- Floor of a signal box that turns on top of a motor. It carries a circuit board and is part of the board's electrical screen.
- Datum: swivel axis; x toward the socket end; the motor's pad is z = 0.
- It turns on a foot whose top is z = 6.5. Fixed screw heads below reach z = 5.5, out to radius 16.4.
- The pivot under it has M2.5 threads at (0, ±5.3) and a cable way of 12 x 5.2, long in x.
- Board: underside at z = 17.6, M2.5 screws at (7, −6.7) and (33, 6.7).
- The hood's edge meets it at z = 9.7: from x = −13.7 to 55.5, 26.6 wide (22.6 ahead of x = −2.5), walls 1.6 thick. Hood screws, M2.5: two upward at (51.5, ±8), one from the front at z = 13.2.
- Splash, sealant in the seam. 30,000 a year.

Posts, lip and screw lugs on a thin floor make this a die casting. Aluminium also screens the board and earths it through a board screw.

Over the foot the underside lies at z = 6.5, which clears the screw heads by 1 mm, and by about 0.5 where it starts to step down. Beyond it the floor steps down to 5.5, and gives depth for the two hood screws, whose heads sit in recesses 2 deep.

The inner floor is at 8.5, so 2 mm remain over the pivot. Two tapered posts rise from it to 17.6. They are slim for their 9.1 height, so webs tie them to the lip.

The lip stands 7 above the seam just inside the hood. It centres the hood and covers the joint with its sealant. At the front it thickens into a lug that takes the nose screw's thread. The walls taper both ways from the seam, where the die parts.

The part in CadQuery (millimetres):

```python
"""Box tray."""

from math import copysign, radians, tan
import cadquery as cq

PITCH = {2.5: 0.45, 3: 0.5, 4: 0.7, 5: 0.8, 6: 1}
CLEAR = {2.5: 2.9, 3: 3.4, 4: 4.5, 5: 5.5}
POST_TAP = 5.5
NOSE_TAP = 4
BOX_FOOT = 26
BOX_FOOT_H = 6.5
BOX_FRONT, BOX_CHEEK, BOX_BACK, BOX_TAIL, NOSE_W, BOX_W = -13.7, -0.5, 50.3, 55.5, 22.6, 26.6
BOX_BOTTOM = 5.5
BOX_SEAM = 9.7
HOOD_WALL = 1.6
TRAY_FLOOR = 8.5
WAY_L = 12.6
WAY_W = 5.8
TRAY_SCREW_Y = 5.3
HOOD_SCREW_XY, HOOD_SEAT, HOOD_DRAFT, LIP_H, NOSE_SCREW_H = (51.5, 8), 7.5, 1.8, 7, 13.2
BOARD_H = 17.6
POSTS = [(7, -6.7), (33, 6.7)]

TRAY_SCREWS = [(0, TRAY_SCREW_Y), (0, -TRAY_SCREW_Y)]
HOOD_SCREWS = [(HOOD_SCREW_XY[0], side * HOOD_SCREW_XY[1]) for side in (1, -1)]


def level(z):
    return cq.Workplane("XY", origin=(0, 0, z))


def drill_depth(size, thread):
    return round(thread + 1.6 * PITCH[size], 1)


def tapped_hole(at, size, thread):
    """A blind thread down from the workplane, with its core hole."""
    core = (size - PITCH[size]) / 2
    hole = at.circle(size / 2).extrude(-thread)
    return hole.union(at.circle(core).extrude(-drill_depth(size, thread)))


def box_plan(z, back, less=0, r=1.0):
    """The box from above: a narrow nose, and cheeks from there to the back."""
    nose, wide, cheek = NOSE_W / 2 - less, BOX_W / 2 - less, BOX_CHEEK + less * tan(radians(22.5))
    half = [(BOX_FRONT + less, -nose), (cheek - (wide - nose), -nose), (cheek, -wide), (back - less, -wide)]
    points = [*half, *[(x, -y) for x, y in half[::-1]], half[0]]
    plan = cq.Sketch().polygon(points).vertices("<X or >X").fillet(r).reset()
    return plan.moved(cq.Location((0, 0, z)))


def box_block(bottom, top, back, less, r, draft):
    """A block that narrows from the box plan at its top to its bottom."""
    draw = (top - bottom) * tan(radians(draft))
    return (
        cq.Workplane("XY")
        .placeSketch(box_plan(bottom, back, less + draw, r - draw), box_plan(top, back, less, r))
        .loft(ruled=True)
    )


NOSE = cq.Plane(origin=(BOX_FRONT, 0, NOSE_SCREW_H), xDir=(0, 1, 0), normal=(-1, 0, 0))
NOSE_PAD = HOOD_WALL + (NOSE_SCREW_H - BOX_SEAM) * tan(radians(HOOD_DRAFT))


def box_tray_casting():
    casting = box_block(BOX_BOTTOM, BOX_SEAM, BOX_TAIL, 0, 1, 2.5)
    # the underside steps up over the foot and its screws
    step = (
        cq.Workplane("XZ")
        .polyline([(-20, 0), (22, 0), (BOX_FOOT / 2 + 3, BOX_FOOT_H), (-20, BOX_FOOT_H)])
        .close()
        .extrude(BOX_W, both=True)
    )
    casting = casting.cut(step)

    depth = BOX_SEAM + LIP_H - TRAY_FLOOR
    lip = (
        cq.Workplane("XY")
        .placeSketch(box_plan(BOX_SEAM, BOX_BACK, HOOD_WALL + 0.2, 1.5))
        .extrude(LIP_H, taper=HOOD_DRAFT)
    )
    # the pad that the nose screw draws the hood against
    pad = level(BOX_SEAM).moveTo(BOX_FRONT + HOOD_WALL + 1, 0).rect(2, 6).extrude(LIP_H, taper=HOOD_DRAFT)
    casting = casting.union(lip).union(pad)
    casting = casting.cut(box_block(TRAY_FLOOR, BOX_SEAM + LIP_H, BOX_BACK, HOOD_WALL + 1.5, 1.5, 3.4))

    # the nose screw's lug, and webs that tie the posts to the lip
    lug = level(TRAY_FLOOR).moveTo(BOX_FRONT + 2 + 5.7 / 2, 0).rect(5.7, 6.4).extrude(depth, taper=3.4)
    webs = (
        level(TRAY_FLOOR)
        .pushPoints([(x, copysign(BOX_W / 2 - 4, y)) for x, y in POSTS])
        .rect(3.4, 4)
        .extrude(depth, taper=3.4)
    )
    posts = level(TRAY_FLOOR).pushPoints(POSTS).circle(6.2 / 2).extrude(BOARD_H - TRAY_FLOOR, taper=2)
    casting = casting.union(lug).union(webs).union(posts)

    signal_way = level(TRAY_FLOOR).slot2D(WAY_L, WAY_W).extrude(BOX_FOOT_H - TRAY_FLOOR, taper=7)
    seats = level(BOX_BOTTOM).pushPoints(HOOD_SCREWS).circle(5.6 / 2).extrude(HOOD_SEAT - BOX_BOTTOM, taper=7)
    return casting.cut(signal_way).cut(seats)


screws = cq.Workplane("XY").pushPoints(TRAY_SCREWS + HOOD_SCREWS).circle(CLEAR[2.5] / 2).extrude(BOARD_H)

tray = (
    box_tray_casting()
    .cut(screws)
    .cut(tapped_hole(level(BOARD_H).pushPoints(POSTS), 2.5, POST_TAP))
    .cut(tapped_hole(cq.Workplane(NOSE), 2.5, NOSE_PAD + NOSE_TAP))
)

result = tray
```
